- Guides a sliding interlock bar in front of a mechanism plate, and keeps it from coming off; two posts carry each bar.
- Datum: the plate's front face.
- Plate: 5 mm thick, with a 7 mm hole for the post.
- Bar: 4 mm thick, lying from 5 to 9 mm in front of the plate. Its slot is 8.3 mm wide and closed at both ends, and the bar is laid on from the front.
- Motion: 5 mm up and down. The bar must fall back by its own weight, under 1 N.
- Load: about 30 N sideways from the bar.
- Behind the plate a crank and its pin swing past at 5 mm distance.
- The drive is not taken apart in service. It stands indoors.
- 1,600 posts a year.

A closed slot can't pass over a head that is wide enough to retain it. The post is therefore turned with a plain tail at each end. One is riveted over behind the plate, the other in front once the bar is on. This saves a screw, a washer and a thread, and can't shake loose. Soft C10C steel spreads under the riveting tool without cracking.

- **Shoulder.** It is 12 mm wide and 4.9 mm high, and holds the bar off the plate.
- **Neck.** At 8 mm it leaves 0.3 mm in the slot. It is 4.4 mm long for a 4 mm bar, so the front head can't clamp a part that has only its weight to bring it down.
- **Heads.** The front one, 11 mm across, overlaps the slot by 1.35 mm on each side. The rear one stands 1.2 mm proud, well clear of the crank.

The post is turned from 12 mm bar, which already has the shoulder's diameter.

CAD program (build123d, mm):

```python
"""Bar post."""

import math
from build123d import *

def offset_to(spot, origin):
    return (spot[0] - origin[0], spot[1] - origin[1], *spot[2:])


ORIGIN = (0, 0)
SHEET = 2
PLATE = 5
REAR_PLATE = 52
POST_END = 7
POST_D = 12
POST_NECK = 8
BLOCKING_LAYER = 43
BLOCKING_T = 4


def poly(*corners, origin=ORIGIN):
    """An outline through corners (u, v), or (u, v, radius) where they are rounded."""
    corners = [offset_to(c, origin) for c in corners]
    with BuildSketch() as outline:
        Polygon(*[c[:2] for c in corners], align=None)
        for corner in corners:
            if len(corner) > 2 and corner[2]:
                fillet(outline.vertices().sort_by_distance((*corner[:2], 0))[0], corner[2])
    return outline.sketch


def turn(axis, *profile, mode=Mode.ADD):
    """Revolves a profile of (radius, place along the axis) about y or z."""
    plane, about = {"y": (Plane.XY, Axis.Y), "z": (Plane.XZ, Axis.Z)}[axis]
    revolve(plane * poly(*profile), about, mode=mode)


def steps(axis, start, *lands, edge=0.5):
    """A stepped round piece from start, each land (diameter, where it ends), with both ends chamfered."""
    way = math.copysign(edge, lands[0][1] - start)
    rim = [(d / 2, at) for (d, end), begin in zip(lands, [start, *[land[1] for land in lands]]) for at in (begin, end)]
    (first, _), (last, end) = rim[0], rim[-1]
    turn(axis, (0, start), (first - edge, start), (first, start + way), *rim[1:-1], (last, end - way), (last - edge, end), (0, end))


def pin(start, *lands, axis="y", edge=0.5):
    with BuildPart() as piece:
        steps(axis, start, *lands, edge=edge)
    return piece.part


def guide_post(face, thick=SHEET, *lands, plate=PLATE):
    """Shoulder rivet in a plate, on which a sheet slides or swings at that depth."""
    return pin(face - 1.8, (11, face - 0.3), (POST_NECK, face + thick + 0.1), *lands, (POST_D, 0), (POST_END, plate), (10, plate + 1.2))


result = guide_post(BLOCKING_LAYER - REAR_PLATE, BLOCKING_T)
```
